Between our gearbox and its servo motor we need a housing for the shaft clamp. It also carries the motor, about 4 kg and 235 mm long, with nothing else holding it. Reaction torque reaches 7.6 Nm.

Zero is the gearbox's rear face. It has a 48 mm spigot, 5.5 mm long, and four M5 threads on a 62 mm circle at 45°. Its outline is an 81 mm square with four notches of 5 mm radius for the gearbox's own screws, on an 88 mm circle at 0°. The motor's face is at 28 mm, with an 80 mm spigot, 3 mm long, and four M6 screws on a 100 mm circle at 45°.

A clamp collar, 47 mm across, turns between 7 and 20 mm; the head of its screw stands out to 25.1 mm from the axis. Its screw lies 13.5 mm from zero, on a line 18.5 mm off the axis. Fitters must reach that screw from the top or from one side, through openings that close with M12 plugs.

Stay within 65 mm of the axis. The unit is hosed down. 400 a year.

At 400 a year a sand casting in A356 gives the blended block. Joints, flats and holes are machined, and the corners and the blend stay as cast. Both centrings are turned in one holding, so motor and gearbox line up within the play of the spigots, 0.08 mm in each. The shaft clamp is tightened while the motor's screws are only snug, so that it centres the motor within that play.

The front 5 mm is an 81 mm square that blends into a 90 mm one. The gearbox's notches run on into it for 3.5 mm. The large square's corners hold the M6 threads, 12 mm deep, with 5 mm of metal outside them. Corners cut by 8 mm keep the block within 58.3 mm of the axis.

Inside is a 74 mm room. The M5 screws go in through it from the motor's side, and their heads rest on the 5 mm floor, clear of the collar and its screw.

The M12 holes lie on the clamp screw's line, one on top and one on the side. Because they are 18.5 mm off centre, they meet the round room where the wall is about 13 mm thick, against 8 mm in the middle of a flat. So the plugs need no boss.

Neither joint has a groove for a seal, so flange sealant goes on both faces and thread sealant on the plugs. The two rivet holes on top are blind and let no water in.

The part in CadQuery (millimetres):

```python
"""Adapter block.

z = 0 is the gearbox's rear face, Z runs toward the motor and Y is the top.
A station is a distance behind the gearbox's output face, which lies 108 mm ahead of z = 0.
"""

from math import radians, tan
import cadquery as cq

LEAD = 0.5                      # lead-in chamfer
PITCH = {2.5: 0.45, 3: 0.5, 4: 0.7, 5: 0.8, 6: 1, 8: 1, 12: 1.5, 55: 1.5}
CLEAR = {2.5: 2.9, 3: 3.4, 4: 4.5, 5: 5.5, 6: 6.6}
DRILL_POINT = 140
ADAPTER_AT, BLOCK_AT, MOTOR_AT = 108, 113, 136
BARREL_PCD, BARREL_SCREWS = 88, 4
SQUARE_W, SQUARE_CUT, SCALLOP_R = 81, 5.5, 5
INPUT_SPIGOT_D = 48
BLOCK_PCD = 62
PLUG_AT = 121.5
PLUG_OFFSET = 18.5
PLUG_M = 12
BLOCK_W, BLOCK_CUT, BLOCK_FILLET, SCALLOP_END = 90, 8, 3, 111.5
RIVET_AT, RIVET_OFFSETS, RIVET_D, RIVET_DEPTH = 124.5, (4.5, -30.5), 2.5, 5  # depth
MOTOR_PCD, MOTOR_THREAD = 100, 12                       # depth
MOTOR_PILOT_D, MOTOR_PILOT_LEN, COUPLING_ROOM_D = 80, 3, 74


def cut_square(width, cut, height, z=0):
    """A square block with its corners cut off."""
    return (
        cq.Workplane("XY", origin=(0, 0, z))
        .rect(width, width)
        .extrude(height)
        .edges("|Z")
        .chamfer(cut)
    )


def drilled(d, depth):
    """A blind hole into -Z, with the drill's point."""
    tip = depth + d / 2 / tan(radians(DRILL_POINT / 2))
    return (
        cq.Workplane("XZ")
        .polyline([(0, 0), (d / 2, 0), (d / 2, -depth), (0, -tip)])
        .close()
        .revolve(360, (0, 0), (0, 1))
    )


def core_depth(size, depth):
    return depth + 2 * PITCH[size]


def tapped(size, depth):
    """A blind tapped hole into -Z: the thread, and the core hole under it."""
    thread = cq.Workplane("XY").circle(size / 2).extrude(-depth)
    return drilled(size - PITCH[size], core_depth(size, depth)).union(thread)


def adapter_body():
    """The block's outside: a smaller square blends into the large one."""
    step = BLOCK_AT - ADAPTER_AT
    reach = SQUARE_W / 2 + 1
    return (
        cut_square(SQUARE_W, SQUARE_CUT, step)
        .union(cut_square(BLOCK_W, BLOCK_CUT, MOTOR_AT - BLOCK_AT, step))
        .edges(cq.selectors.BoxSelector(
            (-reach, -reach, step - 0.1), (reach, reach, step + 0.1), boundingbox=True))
        .fillet(BLOCK_FILLET)
    )


def adapter_bore():
    """The stepped bore, with its lead-ins."""
    spigot, room, pilot = INPUT_SPIGOT_D / 2, COUPLING_ROOM_D / 2, MOTOR_PILOT_D / 2
    step = BLOCK_AT - ADAPTER_AT
    rear = MOTOR_AT - ADAPTER_AT
    shoulder = rear - MOTOR_PILOT_LEN - 0.5
    return (
        cq.Workplane("XZ")
        .polyline([
            (0, 0), (spigot + LEAD, 0), (spigot, LEAD), (spigot, step),
            (room, step), (room, shoulder), (pilot, shoulder),
            (pilot, rear - LEAD), (pilot + LEAD, rear), (0, rear),
        ])
        .close()
        .revolve(360, (0, 0), (0, 1))
    )


top = BLOCK_W / 2
plug_z = PLUG_AT - ADAPTER_AT

scallops = (
    cq.Workplane("XY")
    .polarArray(BARREL_PCD / 2, 0, 360, BARREL_SCREWS)
    .circle(SCALLOP_R)
    .extrude(SCALLOP_END - ADAPTER_AT)
)
block_holes = (
    cq.Workplane("XY")
    .polarArray(BLOCK_PCD / 2, 45, 360, 4)
    .circle(CLEAR[5] / 2)
    .extrude(BLOCK_AT - ADAPTER_AT)
)

motor_hole = tapped(6, MOTOR_THREAD).val()
motor_holes = (
    cq.Workplane("XY", origin=(0, 0, MOTOR_AT - ADAPTER_AT))
    .polarArray(MOTOR_PCD / 2, 45, 360, 4)
    .eachpoint(lambda loc: motor_hole.moved(loc), True)
)

top_plug = (
    cq.Workplane("XZ", origin=(PLUG_OFFSET, top, plug_z))
    .circle(PLUG_M / 2)
    .extrude(top / 2)
)
side_plug = (
    cq.Workplane("YZ", origin=(-top, PLUG_OFFSET, plug_z))
    .circle(PLUG_M / 2)
    .extrude(top / 2)
)

rivet_hole = drilled(RIVET_D, RIVET_DEPTH).val()
rivet_holes = (
    cq.Workplane(cq.Plane(origin=(0, top, RIVET_AT - ADAPTER_AT), xDir=(1, 0, 0), normal=(0, 1, 0)))
    .pushPoints([(across, 0) for across in RIVET_OFFSETS])
    .eachpoint(lambda loc: rivet_hole.moved(loc), True)
)

result = (
    adapter_body()
    .cut(adapter_bore())
    .cut(scallops)
    .cut(block_holes)
    .cut(motor_holes)
    .cut(top_plug)
    .cut(side_plug)
    .cut(rivet_holes)
)
```
